Needed: 4,000 shafts a year for a drone's motor. The shaft turns with the bell and holds the propeller down on it. Heights are from the motor's mounting face, in mm.

- Bearings of 5 bore lie at 1 to 6 and 11.5 to 16.5; their inner rings are 6.9 across. The upper is pressed on, the lower must slide.
- Below, an M3 x 6 screw and a 0.5 washer close on the shaft's end and squeeze a 1 mm O-ring by 0.2 against the lower bearing.
- The bell's hub, bore 5.17, from 17.5 to 21, is pressed on from above and must not scrape the thread.
- The propeller, bore 5.1, lies from 21 to 30. An M5 x 0.8 nut, 7.1 high, clamps it with up to 1.2 kN.
- Lift is 23 N. The propeller takes its torque from the bell.

Bearing seats and threads on one thin shaft call for a hard steel that does not rust: 420 stainless, turned soft, hardened, then ground on its seats.

The shaft starts at 0.2 mm, which sets the O-ring's squeeze. The lower journal is 4.99 mm, so the bearing slides, and the upper seat is 5.00 mm. A collar of 6.6 mm diameter, from 16.5 to 17.5 mm, bears on the inner ring only and stops the bell's hub.

The hub's seat is 5.2 mm, wider than the 5 mm thread, so the hub passes the thread untouched before it grips. The M5 thread runs from 28 to 38 mm, starting inside the propeller so that the nut can close fully. Its 3.8 mm relief is the weakest section: 1.2 kN on 11.3 mm² is 106 MPa.

The lower end is tapped M3 for 6.5 mm, which leaves a 1 mm wall.

The part in OpenSCAD (millimetres):

```openscad
// Motor shaft.

$fn = 96;

TUBE_TOP = 16.5;
BEARING_BORE = 5;
BEARING_W = 5;
BEARING_Z = [1, TUBE_TOP - BEARING_W];
RING_TOP = 17.5;
SEAT_Z = 21;

// the lower bearing slides on the shaft, so that the O-ring preloads both
JOURNAL_PLAY = 0.01;
JOURNAL_TOP = BEARING_Z[1] - 0.5;

SHAFT_D = 5;
SHAFT_Z = 0.2;
SHAFT_TOP = 38;
SHAFT_COLLAR_D = 6.6;
SHAFT_EDGE = [0.2, 0.6];

// the seat of the bell's hub is wider than the thread, which passes the bore untouched
CAP_SEAT_D = 5.2;
CAP_SEAT_TOP = SEAT_Z - 0.5;
CAP_LEAD_IN = 0.3;

// M5 x 0.8 propeller thread
SHAFT_THREAD_Z = 28;
RELIEF_D = 3.8;
RELIEF_W = 1.6;
SHAFT_TAPPED = 6.5;
SHAFT_DRILLED = 9;

function drill_point(diameter) = diameter / 2 / tan(59);

r = SHAFT_D / 2;
journal = (BEARING_BORE - JOURNAL_PLAY) / 2;
relief = SHAFT_THREAD_Z - RELIEF_W;

module shaft() {
    rotate_extrude()
        polygon([
            [0, SHAFT_Z + SHAFT_DRILLED + drill_point(2.5)],
            [1.25, SHAFT_Z + SHAFT_DRILLED],
            [1.25, SHAFT_Z + SHAFT_TAPPED],
            [1.5, SHAFT_Z + SHAFT_TAPPED],
            [1.5, SHAFT_Z],
            [journal - SHAFT_EDGE[0], SHAFT_Z],
            [journal, SHAFT_Z + SHAFT_EDGE[0]],
            [journal, JOURNAL_TOP],
            [r, BEARING_Z[1]],
            [r, TUBE_TOP],
            [SHAFT_COLLAR_D / 2, TUBE_TOP],
            [SHAFT_COLLAR_D / 2, RING_TOP],
            [CAP_SEAT_D / 2, RING_TOP],
            [CAP_SEAT_D / 2, CAP_SEAT_TOP],
            [r, CAP_SEAT_TOP + CAP_LEAD_IN],
            [r, relief],
            [RELIEF_D / 2, relief],
            [RELIEF_D / 2, SHAFT_THREAD_Z],
            [r, SHAFT_THREAD_Z],
            [r, SHAFT_TOP - SHAFT_EDGE[1]],
            [r - SHAFT_EDGE[1], SHAFT_TOP],
            [0, SHAFT_TOP]
        ]);
}

shaft();
```
